- Joins a pan-tilt camera to four rubber dampers on top of a robot's tower.
- Datum: the camera's vertical axis; 0 degrees is straight ahead.
- Camera, above: round base of 130 mm, with four M5 threads 12 mm deep on a 110 mm circle, at 0, 90, 180 and 270 degrees.
- Dampers, below: 20 mm across and 20 mm high, with M6 threads 9 mm deep on a 148 mm circle, at 45, 135, 225 and 315 degrees.
- The camera, with this piece already on it, must come off the dampers from above.
- Load: 2.2 kg at 5 g, about 100 mm above the piece.
- Open to rain; 60 a year.

The two screw circles decide the outline: a 130 mm disc under the camera, with four ears 20 mm wide reaching out over the dampers. The M6 holes are 74 mm from the axis and the camera's edge is at 65 mm. A 10 mm screw head thus clears the camera by 4 mm and can be turned from above. The M5 screws go in from below before the camera is set down.

A jolt gives 110 N × 0.1 m = 11 N m. Taken by two opposite dampers, that is 74 N on an ear, 9 mm from the camera's edge, or 8 MPa in 5 mm sheet. The thickness also suits the screws: 12 mm long ones reach 7 mm into both threads.

It is one flat laser-cut piece of 5052, powder coated.

The part in build123d (millimetres):

```python
"""Camera foot."""

from math import cos, radians, sin
from build123d import *

FREE = {3: 3.4, 4: 4.5, 5: 5.5, 6: 6.6, 8: 9, 10: 11, 12: 13.5}  # ISO 273 clearance holes
DAMPER = 20
DAMPER_CIRCLE = 148
CAMERA_FOOT_T = 5
BASE_D = 130
BASE_CIRCLE = 110


def ring_of(d, count, start=0, centre=(0, 0)):
    return [(centre[0] + d / 2 * cos(radians(start + 360 * k / count)), centre[1] + d / 2 * sin(radians(start + 360 * k / count))) for k in range(count)]


def discs(points, d, plane=Plane.XY):
    with BuildSketch(plane) as sketch:
        with Locations(*points):
            Circle(d / 2)
    return sketch.sketch


def holes(points, d, depth, plane=Plane.XY):
    """Drills the piece that is being built, from the plane along its normal."""
    extrude(discs(points, d, plane), depth, dir=plane.z_dir, mode=Mode.SUBTRACT)


with BuildPart() as foot:
    with BuildSketch():
        Circle(BASE_D / 2)
        for turn in (45, 135):
            SlotCenterToCenter(DAMPER_CIRCLE, DAMPER, rotation=turn)
    extrude(amount=CAMERA_FOOT_T)
    holes(ring_of(DAMPER_CIRCLE, 4, 45), FREE[6], CAMERA_FOOT_T)
    holes(ring_of(BASE_CIRCLE, 4), FREE[5], CAMERA_FOOT_T)

result = foot.part
```
